- Roof of the box that holds a truck's braking resistors, live at up to 1500 V. It comes off for service.
- The box is 2,370 mm long and 1,200 mm wide outside. Datum: its rear right corner, at the top edge.
- Ledges inside have M16 threads 55 and 2,315 mm forward, at 74 and 1,074 mm from the right side.
- A guard rail stands on the lid. Two bars, 100 × 20 mm, lie across under it, 520 and 1,920 mm forward, and carry the rail's posts.
- Hot air inside; rain, dust and vibration outside.
- 100 needed a year.

The lid has to shed water and stay flat over a long box. It is one sheet of 4.76 mm S355 with both ends folded down, so the roof has no seam above live parts.

It is 2,400 mm long. The folded ends hang 45 mm down, with about 10 mm of room to the box, so the lid drops on easily and water drips off outside the joint. Along the sides it stands 10 mm over at 1,220 mm width; these edges stay flat, which keeps the part to two bends.

Four 17.5 mm holes meet the ledges' M16 threads. The sheet doesn't carry the rail alone, since the feet of the posts bear on the cross bars.

CAD program (FreeCAD, mm):

```python
"""Grid lid. Drawn in the truck's axes: x forward, y to the left, z up; the box's rear right corner, at the top edge, is at (4880, -3350, 5310)."""

import FreeCAD as App
import Part
from FreeCAD import Vector

SIDES = (-1, 1)  # right, left

T5 = 4.76
T13 = 12.7
BEND_R = {T5: 6}  # inside
CLEAR = {16: 17.5}  # clearance holes
DECK_Z = 4520
GRID_X = (4880, 7250)
GRID_Y = (-3350, -2150)
GRID_H = 790
GRID_MIDDLE = sum(GRID_Y) / 2
CABINET_X = (5900, 7100)
CABINET_RAIL = {"w": 120, "h": 60}
SOLE = {"w": 100, "h": 20}
SOLE_X = (CABINET_X[0] + T13, CABINET_X[1] - CABINET_RAIL["h"])
SOLE_BOLT_X = (5950, 6950)
GRID_SOLE_X = [x - s * (T5 + SOLE["w"] / 2) for s, x in zip(SIDES, GRID_X)]
GRID_SOLE_SHIFT = GRID_MIDDLE - sum(SOLE_X) / 2
GRID_BOLTS = [(x, GRID_SOLE_SHIFT + u) for x in GRID_SOLE_X for u in SOLE_BOLT_X]


def fold_edges(solid, z, width):
    """The edges along y at this height."""
    return [e for e in solid.Edges if abs(e.CenterOfMass.z - z) < 0.01 and abs(e.Length - width) < 0.01]


# both ends are folded down
rear, front = (x + s * 15 for s, x in zip(SIDES, GRID_X))
top = DECK_Z + GRID_H + T5
bottom = top - 45
width = GRID_Y[1] - GRID_Y[0] + 20
right = GRID_MIDDLE - width / 2

outline = [
    (front, bottom), (front, top), (rear, top), (rear, bottom),
    (rear + T5, bottom), (rear + T5, top - T5), (front - T5, top - T5), (front - T5, bottom),
]
points = [Vector(x, right, z) for x, z in outline]
lid = Part.Face(Part.makePolygon(points + points[:1])).extrude(Vector(0, width, 0))
lid = lid.makeFillet(BEND_R[T5] + T5, fold_edges(lid, top, width))
lid = lid.makeFillet(BEND_R[T5], fold_edges(lid, top - T5, width))

holes = [Part.makeCylinder(CLEAR[16] / 2, 3 * T5, Vector(x, y, top - 2 * T5)) for x, y in GRID_BOLTS]

result = lid.cut(holes)
Part.show(result)
```
